This piece ties a router gantry's two uprights together under the frame and takes the drive nut's push: 3,500 N either way along y. We build 50 a year.

Datum: gantry centre at bench height; x across, y rearward.

- Uprights: inner faces at x ±325. Each has a cleat, underside at z 41, M5 threads at x ±304.5 and ±318.5, y ±9.5.
- Nut housing: 52 mm wide, y -21 to 19, base at z 36. M5 threads at x ±21, y -13 and 11; two 4 mm dowels, 4 mm proud, at x ±21, y -1. It must shift sideways to find its screw.
- Stop blocks on top at x ±259, 5.5 mm holes at y ±11, ends at y ±21.
- Inductive switches at x 282, faces at z 42. The front one must trip at y -21, the rear one at y 15.

Room: frame at z 48; a bearing cover at y 69 behind the middle.

The nut pushes in the middle and the uprights hold the ends, so this is a beam lying flat. It is laser-cut from 12 mm S235, which the inductive switches also sense well.

Its depth follows the bending: 42 mm at the ends, 87 mm in the middle. At x 200 the stress is 1,750 x 125 / (12 x 42² / 6) = 62 MPa, and at the nut's screw holes about 75 MPa.

With its top at z 41, the plate needs a 5 mm pocket to seat the housing at z 36. The pocket is 68 mm wide, so the housing has 8 mm either side. The dowels stand in slots 6 mm long across the thrust and 4.04 mm wide along it: the nut can shift sideways, yet the push goes into the slot walls. Seat, slots and screw holes are milled in one set-up.

The front edge trips its switch at y -21. A notch 20 mm wide and 6 mm deep in the rear edge moves the other trip point to y 15.

The model, in FreeCAD:

```python
"""Crossmember. Ties the uprights together under the side plates; deepest in the middle, where the Y nut pushes.

z = 0 is its underside, 29 mm above the bench; x and y are from the gantry's centre.
"""

import math

import FreeCAD as App
import Part
from FreeCAD import Vector

SIDES = (-1, 1)
UP = Vector(0, 0, 1)
M5_ADJUST = 6  # wide hole, for parts that are set true at assembly
DOWEL = (4, 12)
RUN = 0.04
FRAME_T = 6
SIDE_X = 285
INSIDE_X = SIDE_X - FRAME_T
CORNER = 40
CORNER_X = INSIDE_X - CORNER / 2
RAIL_H = 22
BLOCK_TOP = 18
Y_SCREW_Z = 57
Y_TRAVEL = 752
INNER_X = SIDE_X + RAIL_H + BLOCK_TOP
CROSS_TOP, CROSS_T, CROSS_END, CROSS_REAR, CROSS_TAPER = 41, 12, 21, 66, (60, 200)  # crossmember
CLEAT_L = 27
CLEAT_SCREWS = (14, 19)
STRIKER_BOLTS = [(0, -11), (0, 11)]
NUT_WIDTH, NUT_BASE, NUT_LONG, NUT_BOLTS = 52, 21, 40, (42, 24)  # the housing of an SFU flanged nut
NUT_DOWEL_PROUD, DOWEL_SLOT = 4, (6, DOWEL[0] + RUN)  # the slots lie across the thrust, so that a nut can find its screw
SWITCH = (10, 27, 6)
Y_SWITCH_YS = (386, -402)
HOME_NOTCH_W, HOME_NOTCH_R = 20, 5  # in the crossmember's rear edge, which so trips the home switch only at the end of the range


def grid(across, along, x=0, y=0):
    """The four corners of a rectangle about (x, y)."""
    return [(x + i * across / 2, y + j * along / 2) for i in SIDES for j in SIDES]


def plate_holes(spots, thick, d):
    """Holes through a plate that lies on z = 0."""
    return [Part.makeCylinder(d / 2, thick, Vector(x, y, 0)) for x, y in spots]


CLEAT_BOLTS = [p for s in SIDES for p in grid(*CLEAT_SCREWS, s * (INNER_X - CLEAT_L / 2))]
STRIKER_SPOTS = [(s * CORNER_X + x, y) for s in SIDES for x, y in STRIKER_BOLTS]
Y_NUT_BOLTS = grid(*NUT_BOLTS, 0, NUT_LONG / 2 - CROSS_END)
NUT_DOWELS = [s * NUT_BOLTS[0] / 2 for s in SIDES]
Y_NUT_DOWELS = [(x, NUT_LONG / 2 - CROSS_END) for x in NUT_DOWELS]
CROSS_POCKET_W, CROSS_POCKET_R, CROSS_POCKET_DEPTH = NUT_WIDTH + 16, 7, CROSS_TOP - (Y_SCREW_Z - NUT_BASE)
CROSS_HOLES = (plate_holes(CLEAT_BOLTS, CROSS_T, M5_ADJUST) + plate_holes(Y_NUT_BOLTS, CROSS_T, M5_ADJUST)
               + plate_holes(STRIKER_SPOTS, CROSS_T, 5))


def outline(corners, z=0):
    """A polygon from (x, y) or (x, y, corner radius)."""
    points = [Vector(c[0], c[1], z) for c in corners]
    bends = []
    for i, corner in enumerate(corners):
        at = points[i]
        if len(corner) == 2:
            bends.append([at])
            continue
        radius = corner[2]
        back = (points[i - 1] - at).normalize()
        ahead = (points[(i + 1) % len(points)] - at).normalize()
        half = back.getAngle(ahead) / 2
        reach = radius / math.tan(half)
        middle = at + (back + ahead).normalize() * (radius / math.sin(half) - radius)
        bends.append([at + back * reach, middle, at + ahead * reach])
    edges = []
    for i, bend in enumerate(bends):
        edges.append(Part.LineSegment(bends[i - 1][-1], bend[0]).toShape())
        if len(bend) == 3:
            edges.append(Part.Arc(*bend).toShape())
    return Part.Face(Part.Wire(edges))


def mirrored(half):
    """Corners of an outline that is symmetric about x = 0, from those of its right half."""
    return half + [(-c[0], *c[1:]) for c in reversed(half)]


def prism(corners, start, end):
    return outline(corners, start).extrude(UP * (end - start))


def slots(spots, size, start, end):
    r = size[1] / 2
    reach = size[0] / 2 - r
    cutters = []
    for x, y in spots:
        a, b = Vector(x - reach, y - r, start), Vector(x + reach, y - r, start)
        c, d = Vector(x + reach, y + r, start), Vector(x - reach, y + r, start)
        wire = Part.Wire([
            Part.LineSegment(a, b).toShape(),
            Part.Arc(b, Vector(x + reach + r, y, start), c).toShape(),
            Part.LineSegment(c, d).toShape(),
            Part.Arc(d, Vector(x - reach - r, y, start), a).toShape(),
        ])
        cutters.append(Part.Face(wire).extrude(UP * (end - start)))
    return cutters


def rounded(width, height, radius, x=0, y=0):
    return [(x + i * width / 2, y + j * height / 2, radius) for i, j in ((-1, -1), (1, -1), (1, 1), (-1, 1))]


CROSS_SHAPE = mirrored([(INNER_X - 0.5, -CROSS_END, 2), (INNER_X - 0.5, CROSS_END, 2), (CROSS_TAPER[1], CROSS_END, 60), (CROSS_TAPER[0], CROSS_REAR, 60)])
HOME_EDGE = Y_SWITCH_YS[0] + SWITCH[0] / 2 - Y_TRAVEL / 2  # under the middle of the switch's square face
HOME_IN, HOME_OUT = (SIDE_X - FRAME_T / 2 + s * HOME_NOTCH_W / 2 for s in SIDES)
HOME_NOTCH = [(HOME_OUT, CROSS_END), (HOME_OUT, HOME_EDGE, HOME_NOTCH_R), (HOME_IN, HOME_EDGE, HOME_NOTCH_R), (HOME_IN, CROSS_END)]
CROSS_OUTLINE = CROSS_SHAPE[:2] + HOME_NOTCH + CROSS_SHAPE[2:]
CROSS_POCKET = rounded(CROSS_POCKET_W, NUT_LONG + 10, CROSS_POCKET_R, 0, NUT_LONG / 2 - CROSS_END - 4)  # runs out of the front edge
DOWEL_SLOT_FLOOR = CROSS_T - CROSS_POCKET_DEPTH - NUT_DOWEL_PROUD - 1

part = prism(CROSS_OUTLINE, 0, CROSS_T)
part = part.cut(prism(CROSS_POCKET, CROSS_T - CROSS_POCKET_DEPTH, CROSS_T))
part = part.cut(slots(Y_NUT_DOWELS, DOWEL_SLOT, DOWEL_SLOT_FLOOR, CROSS_T))
part = part.cut(CROSS_HOLES)

result = part.removeSplitter()
Part.show(result)
```
